- Clamps the outer ring of the crossed roller bearing that locates a robot's wrist, so that the joint has no axial play.
- The ring is Ø80. It lies in a Ø80 seat with its face 5 mm below the surrounding fork face, which is the datum.
- The fork face has eight M4 threads on Ø94, the first at 22.5°.
- A Ø70 lock nut turns inside, from the ring's face outward.
- A plug hole, M8 x 1, lies 48 mm from the axis, midway between two threads. It must stay open for a setting pin.
- A belt pulley turns 10 mm above the fork face; the recess around is Ø116.
- Side load from the wrist: up to 1 kN. The room is dry and closed.
- Make 300 a year.

The clamp force must reach the bearing ring and not end on the fork. The nose is therefore 5.25 mm long for a depth of 5, which leaves 0.25 mm of air under the flange when it touches the ring.

Eight M4 at about 1.5 kN each press with 12 kN, far above the 1 kN side load. That bends the 5 mm flange with roughly 100 MPa, which 6061-T6 carries. Tighten the screws to about 1.2 N m and no more: the usual 3 N m gives an M4 about 4 kN, which bends the flange through its 0.25 mm of air, so that part of the force ends on the fork. The part is turned from this alloy and drilled.

The nose is Ø79.8, so it enters the seat freely, and the Ø72 bore leaves the lock nut 1 mm all round. The flange is Ø110. With the screw heads on top it stands 9.25 mm above the fork face, just under the pulley. A Ø9 window between two screws leaves the plug and the setting pin within reach.

CAD program (FreeCAD, mm):

```python
"""Bearing retainer. z runs along the joint's axis, out of the fork: the fork face is at z = 88, the bearing ring's face at z = 83."""

from math import cos, radians, sin

import FreeCAD as App
import Part
from FreeCAD import Vector

CLEARANCE = {4: 4.5}  # ISO 273
WIDE_PLAY = 0.2


def polar(r, angle):
    return r * cos(radians(angle)), r * sin(radians(angle))


def spaced(count, start=0):
    return [start + 360 * k / count for k in range(count)]


def spin(points):
    """Revolves a section (r, z) about z."""
    corners = [Vector(r, 0, z) for r, z in points]
    face = Part.Face(Part.makePolygon(corners + corners[:1]))
    return face.revolve(Vector(0, 0, 0), Vector(0, 0, 1), 360)


POCKET_T = 88
FAR_BEARING_T = 70
FAR_SEAL = (55, 72, 8)
J5_PIN_R = 48
ROLLER_BEARING = (50, 80, 13)
FAR_NUT_T, RETAINER_GAP = FAR_BEARING_T + ROLLER_BEARING[2], 0.25

RETAINER_T0, RETAINER_T1 = POCKET_T + RETAINER_GAP, POCKET_T + RETAINER_GAP + 5

bore = FAR_SEAL[1] / 2
spigot = (ROLLER_BEARING[1] - WIDE_PLAY) / 2
rim = 110 / 2
edge = 0.3

# The closed section, with its square outer corners chamfered.
retainer = spin([
    (bore + edge, FAR_NUT_T),
    (spigot - edge, FAR_NUT_T),
    (spigot, FAR_NUT_T + edge),
    (spigot, RETAINER_T0),
    (rim - edge, RETAINER_T0),
    (rim, RETAINER_T0 + edge),
    (rim, RETAINER_T1 - edge),
    (rim - edge, RETAINER_T1),
    (bore + edge, RETAINER_T1),
    (bore, RETAINER_T1 - edge),
    (bore, FAR_NUT_T + edge),
])

depth = RETAINER_T1 - RETAINER_T0
holes = [
    Part.makeCylinder(CLEARANCE[4] / 2, depth + 2, Vector(*polar(47, a), RETAINER_T0 - 1))
    for a in spaced(8, 22.5)
]
window = Part.makeCylinder(9 / 2, depth + 2, Vector(0, -J5_PIN_R, RETAINER_T0 - 1))  # for the setting pin and its plug

result = retainer.cut(holes + [window])
Part.show(result)
```
